Please design the weather cover over the tail electronics of a spraying drone. It is the part customers see first, and it stands in the sun all season.

Datum: top of the tray that carries the electronics, on the rear beam's centreline; x sideways, y aft, z up. The tray is 340 mm wide and reaches from y = −15 to 216.

It has to clear:
- two satellite receivers, 56 mm across and 22 high, at (±118, 101), which must see the sky through it;
- the flight controller, 140 × 112 mm, centred at y = 106, with its top at z = 42.

Tapping screws, 4.2 × 16 mm, come up through the tray at (±158, 24) and (±105, 204). Folded arms stay outside x = ±220, and nothing may stand higher than z = 150. Rain, chemical mist and rotor wash act on it, but no other load. It comes off for service. Build rate: 300 a year.

The receivers rule out metal and carbon, which would screen them. ASA lets the signals through and keeps its colour in the sun, so it needs no paint. Injection moulding forms shell and screw posts together.

The shell is about 415 × 260 mm and rises to z = 76, with a 2.5 mm wall. Its flat facets all lean inward, so it leaves the mould straight along z and sheds rain. Edges are rounded to 5 mm.

Four posts reach down from the roof to the tray. They are 8 mm across at the foot and widen upward, with tapered pilot holes for thread-forming screws. The cover stands on them, and its rim stays 4 mm above the tray's top, so an uneven sheet doesn't rock it.

Each flank has a round hollow, and the front edge is arched. Inside, the wall follows the hollows so that its thickness stays even.

The model, in CadQuery:

```python
"""Tail cover, in the drone's coordinates: the brief's datum lies at x = 0, y = 234, z = TRAY_Z (649.9)."""

import math
import cadquery as cq

BOX_H = 60
SLOPE = 14
FRONT_PIN_Y = -332
REAR_PIN_Y = 215
FRONT_Z = 490
SHOULDER_Y = 17
RAIL_RUN = REAR_PIN_Y - FRONT_PIN_Y - 2 * SHOULDER_Y
REAR_Z = FRONT_Z + RAIL_RUN * math.tan(math.radians(SLOPE))
SHEET = 2
TRAY_Z = REAR_Z + BOX_H / 2 + SHEET
COVER_WALL = 2.5
COVER_R = 5


def across(a, b):
    """The facet that runs straight across through two points (y, z)."""
    return (0, *a), (100, *a), (0, *b)


TAIL_RIM, TAIL_ARCH = 654, 666
SCOOP_AT, SCOOP_D, SCOOP_FLARE = (192, 288, 668), 50, 20
TAIL_FACETS = [
    across((207, TAIL_RIM), (282, 726)),  # front
    across((282, 726), (415, 704)),  # roof
    across((415, 704), (466, TAIL_RIM)),  # tail
    ((183, 207, TAIL_RIM), (119, 282, 726), (204, 290, TAIL_RIM)),  # front flank
    ((204, 290, TAIL_RIM), (119, 282, 726), (208, 415, TAIL_RIM)),  # rear flank
    ((208, 415, TAIL_RIM), (140, 415, 704), (110, 466, TAIL_RIM)),  # tail corner
    across((200, 630), (400, 630)),  # open underside
]
TAIL_BOSSES = [(x, y) for s in (-1, 1) for x, y in ((s * 158, 258), (s * 105, 438))]


def faceted(facets, wall=0):
    """The solid within mirrored facets; with wall, the room inside it."""
    corners = [cq.Vector(0, y, z) for facet in facets for x, y, z in facet]
    middle = sum(corners, cq.Vector()) * (1 / len(corners))
    solid = cq.Workplane(origin=middle.toTuple()).box(900, 900, 900)
    for a, b, c in ([cq.Vector(*p) for p in facet] for facet in facets):
        out = (b - a).cross(c - a).normalized()
        out = out if out.dot(a - middle) > 0 else out * -1
        for side in (1, -1) if abs(out.x) > 1e-6 else (1,):
            normal = cq.Vector(side * out.x, out.y, out.z)
            origin = cq.Vector(side * a.x, a.y, a.z) - normal * wall
            plane = cq.Plane(origin.toTuple(), normal=normal.toTuple())
            solid = solid.cut(cq.Workplane(plane).rect(3000, 3000).extrude(3000))
    return solid.edges().fillet(COVER_R - wall)


def scoops(wall=0):
    """The hollows in the tail cover's flanks."""
    (x, y, z), flare = SCOOP_AT, math.radians(SCOOP_FLARE)
    r = SCOOP_D / 2 + wall * math.tan(math.pi / 4 - flare / 2)
    scoop = (
        cq.Workplane("XZ")
        .polyline([(0, -wall), (r, -wall), (r + 80 * math.tan(flare), 80 - wall), (0, 80 - wall)])
        .close()
        .revolve(360, (0, 0, 0), (0, 1, 0))
        .faces("<Z")
        .edges()
        .fillet(COVER_R + wall)
    )
    opposite = scoop.rotate((0, 0, 0), (0, 0, 1), 180)
    return scoop.translate((x, y, z)).union(opposite.translate((-x, y, z)))


def tail_skin():
    return faceted(TAIL_FACETS).cut(scoops())


arch = (
    cq.Workplane("XZ", origin=(0, 190, 0))
    .polyline([(-150, TAIL_RIM - 1), (150, TAIL_RIM - 1), (80, TAIL_ARCH), (-80, TAIL_ARCH)])
    .close()
    .extrude(-40)
    .edges("|Y and >Z")
    .fillet(40)
)
room = (
    faceted(TAIL_FACETS, COVER_WALL)
    .cut(scoops(COVER_WALL))
    .union(cq.Workplane(origin=(-300, 100, 600)).box(600, 500, TAIL_RIM - 600, centered=False))
    .union(arch)
)
for x, y in TAIL_BOSSES:
    foot, up = cq.Vector(x, y, TRAY_Z), cq.Vector(0, 0, 1)
    boss = cq.Workplane(obj=cq.Solid.makeCone(4, 4.5, 50, foot, up))
    pilot = cq.Workplane(obj=cq.Solid.makeCone(1.65, 1.4, 50, foot, up))
    room = room.cut(boss.cut(pilot))

result = tail_skin().cut(room)
```
